Solar modules on roofs pitched up to 30° are clamped across this rail, which roof brackets hold. Supply 250 mm lengths; the section must also span three or more brackets unbroken.

Widths are centred; heights start at the sole.

- Foot for bracket jaws: 49 mm wide, edges 1.7 mm high, tops rising inwards at 30°. Jaws leave 42 mm free above it, up to 15 mm.
- Underside slot: opening 14.5 mm, edges 1.7 mm high, lip faces rising outwards at 35°, 19.9 mm wide inside, 7.5 mm deep.
- Top channel, depths from the frame's seat: opening 12 mm, lips 3.7 mm, then 15.4 mm wide to 8 mm; 12 mm deep at centre.
- Load per clamp: 5.4 kN down (brackets 800 mm apart) or 2.8 kN (1,600 mm); 2.4 kN up; M8 screw at 15 Nm.
- At most 50 mm high and 1.3 kg/m.
- Outdoors; earths the frames by contact.
- 100,000 a year.

Bending over the 1,600 mm spacing governs: 0.21 × 2,800 N × 1,600 mm = 941 Nm. A 50 mm high section with a modulus of about 5,880 mm³ keeps that to 160 MPa. 6061-T6 aluminium yields at 240 MPa, and left bare it makes contact with the clamps.

Three different grips along one constant section call for an extrusion. Two closed chambers resist the twist from the sloping roof, and a 1.4 mm web between them ties the channel floor to the slot roof. Thicker metal goes to the outside: lands of 2 to 2.5 mm, soles and side walls of 2 mm. The result is 1.28 kg/m.

The body is 44 mm wide but steps in below mid-height, so it is 40.9 mm wide at the top of the jaws. The V floor, 13.4 mm deep, clears the screw tip. The lips need testing at 15 Nm. Full snow at 30° pitch takes a section 44 mm high with 1.8 mm side walls to about 270 MPa, too much: 30 MPa past yield. So this one is 50 mm high, with the extra 6 mm above the step, and its side walls are 2 mm. That brings the stress to about 226 MPa, only 6% under yield. It still misses the 1,600 mm spacing: the 2.8 kN is snow without the safety factor of 1.5 usual for roofs, and 1.5 × 226 MPa = 339 MPa. Brackets must stand 800 mm apart for this snow too, which halves that to 170 MPa. The 5.4 kN, which already includes its 1.5, gives about 218 MPa there.

CAD program (FreeCAD, mm):

```python
"""Rail."""

import FreeCAD as App
import Part
from FreeCAD import Vector
from math import cos, radians, sin, tan

LENGTH = 250  # a short cut of the 3600 stock length
HEIGHT = 50
WIDTH = 44
LAND_INNER = 2
LAND_OUTER = 2.5
SOLE = 2
SIDE_WALL = 2
INNER_WALL = 1.4
STEP_TOP = 21.5
STEP_BOTTOM = 17.5
STEP_IN = 1.4
WAIST = 39.5
FOOT_WIDTH = 49
TIP_HEIGHT = 1.7
WEDGE_ANGLE = 30
CHANNEL_OPENING = 12
CHANNEL_WIDTH = 15.4
CHANNEL_DEPTH = 13.5
FLOOR_ANGLE = 20
LIP = 3.7
BEAD_WIDTH = 2
BEAD_HEIGHT = 0.2
BEAD_RAMP = 0.6
SLOT_OPENING = 14.5
SLOT_WIDTH = 20.2
SLOT_DEPTH = 7.5
SLOT_LEAN = 25
SLOT_LIP_ANGLE = 35
GROOVE_WIDTH = 2
GROOVE_DEPTH = 0.4
R_EDGE = 0.5
R_TIP = 1
R_CORNER = 1.5
R_BEND = 2.5
R_STEP = 8


def slope(angle):
    return tan(radians(angle))


LAND_Z = HEIGHT - BEAD_HEIGHT
FLOOR_Z = HEIGHT - CHANNEL_DEPTH
WAIST_Z = TIP_HEIGHT + (FOOT_WIDTH - WAIST) / 2 * slope(WEDGE_ANGLE)
SLOT_ROOT_Z = TIP_HEIGHT + (SLOT_WIDTH - SLOT_OPENING) / 2 * slope(SLOT_LIP_ANGLE)


def mirrored(corners):
    """The corners (x, z, radius) on the other side of the centre plane."""
    return [(-x, z, radius) for x, z, radius in reversed(corners) if x]


def outline():
    """Corners (x, z, radius) round the outside of the section."""
    slot = [
        (0, SLOT_DEPTH + GROOVE_DEPTH, R_EDGE),
        (GROOVE_WIDTH / 2, SLOT_DEPTH, R_EDGE),
        (SLOT_WIDTH / 2 - (SLOT_DEPTH - SLOT_ROOT_Z) * slope(SLOT_LEAN), SLOT_DEPTH, R_CORNER),
        (SLOT_WIDTH / 2, SLOT_ROOT_Z, R_EDGE),
        (SLOT_OPENING / 2, TIP_HEIGHT, R_TIP),
        (SLOT_OPENING / 2, 0, R_TIP),
    ]
    foot = [
        (FOOT_WIDTH / 2, 0, R_TIP),
        (FOOT_WIDTH / 2, TIP_HEIGHT, R_TIP),
        (WAIST / 2, WAIST_Z, R_TIP),
    ]
    side = [
        (WIDTH / 2 - STEP_IN, STEP_BOTTOM, R_STEP),
        (WIDTH / 2, STEP_TOP, R_STEP),
        (WIDTH / 2, LAND_Z, R_CORNER),
    ]
    lip = [
        (CHANNEL_OPENING / 2 + BEAD_WIDTH + BEAD_RAMP, LAND_Z, R_TIP),
        (CHANNEL_OPENING / 2 + BEAD_WIDTH, HEIGHT, R_TIP),
        (CHANNEL_OPENING / 2, HEIGHT, R_TIP),
        (CHANNEL_OPENING / 2, HEIGHT - LIP, R_EDGE),
    ]
    channel = [
        (CHANNEL_WIDTH / 2, HEIGHT - LIP, R_EDGE),
        (CHANNEL_WIDTH / 2, FLOOR_Z + CHANNEL_WIDTH / 2 * slope(FLOOR_ANGLE), R_BEND),
        (0, FLOOR_Z, R_CORNER),
    ]
    half = slot + foot + side + lip + channel
    return half + mirrored(half)


def chambers():
    """Corners (x, z, radius) of the two closed chambers, one on each side of the web."""
    web_x = INNER_WALL / 2
    side_x = WIDTH / 2 - SIDE_WALL
    channel_x = CHANNEL_WIDTH / 2 + INNER_WALL
    slot_x = SLOT_WIDTH / 2 + INNER_WALL / cos(radians(SLOT_LEAN))
    roof_z = SLOT_DEPTH + INNER_WALL
    vee_z = FLOOR_Z - INNER_WALL / cos(radians(FLOOR_ANGLE))
    taper = ((WIDTH - WAIST) / 2 - STEP_IN) / (STEP_BOTTOM - WAIST_Z)
    chamber = [
        (web_x, roof_z, R_CORNER),
        (slot_x - (roof_z - SLOT_ROOT_Z) * slope(SLOT_LEAN), roof_z, R_CORNER + INNER_WALL),
        (slot_x + (SLOT_ROOT_Z - SOLE) * slope(SLOT_LEAN), SOLE, R_CORNER),
        (WAIST / 2 - SIDE_WALL - (WAIST_Z - SOLE) * taper, SOLE, R_CORNER),
        (side_x - STEP_IN, STEP_BOTTOM, R_STEP + SIDE_WALL),
        (side_x, STEP_TOP, R_STEP - SIDE_WALL),
        (side_x, LAND_Z - LAND_OUTER, R_BEND),
        (channel_x, LAND_Z - LAND_INNER, R_CORNER),
        (channel_x, vee_z + channel_x * slope(FLOOR_ANGLE), R_BEND + INNER_WALL),
        (web_x, vee_z + web_x * slope(FLOOR_ANGLE), R_CORNER),
    ]
    return [chamber, mirrored(chamber)]


def rounded(corners):
    """A polygon with each corner filleted to its own radius."""
    points = [Vector(x, 0, z) for x, z, _ in corners]
    arcs = []
    for i, (_, _, radius) in enumerate(corners):
        corner = points[i]
        back = (points[i - 1] - corner).normalize()
        ahead = (points[(i + 1) % len(points)] - corner).normalize()
        inward = (back + ahead).normalize()
        half_angle = back.getAngle(ahead) / 2
        setback = radius / tan(half_angle)
        arcs.append((
            corner + back * setback,
            corner + inward * (radius / sin(half_angle) - radius),
            corner + ahead * setback,
        ))
    edges = []
    for i, (start, middle, end) in enumerate(arcs):
        edges.append(Part.LineSegment(arcs[i - 1][2], start).toShape())
        edges.append(Part.Arc(start, middle, end).toShape())
    return Part.Face(Part.Wire(edges))


along = Vector(0, LENGTH, 0)
rail = rounded(outline()).extrude(along)
for chamber in chambers():
    rail = rail.cut(rounded(chamber).extrude(along))

result = rail
Part.show(result)
```
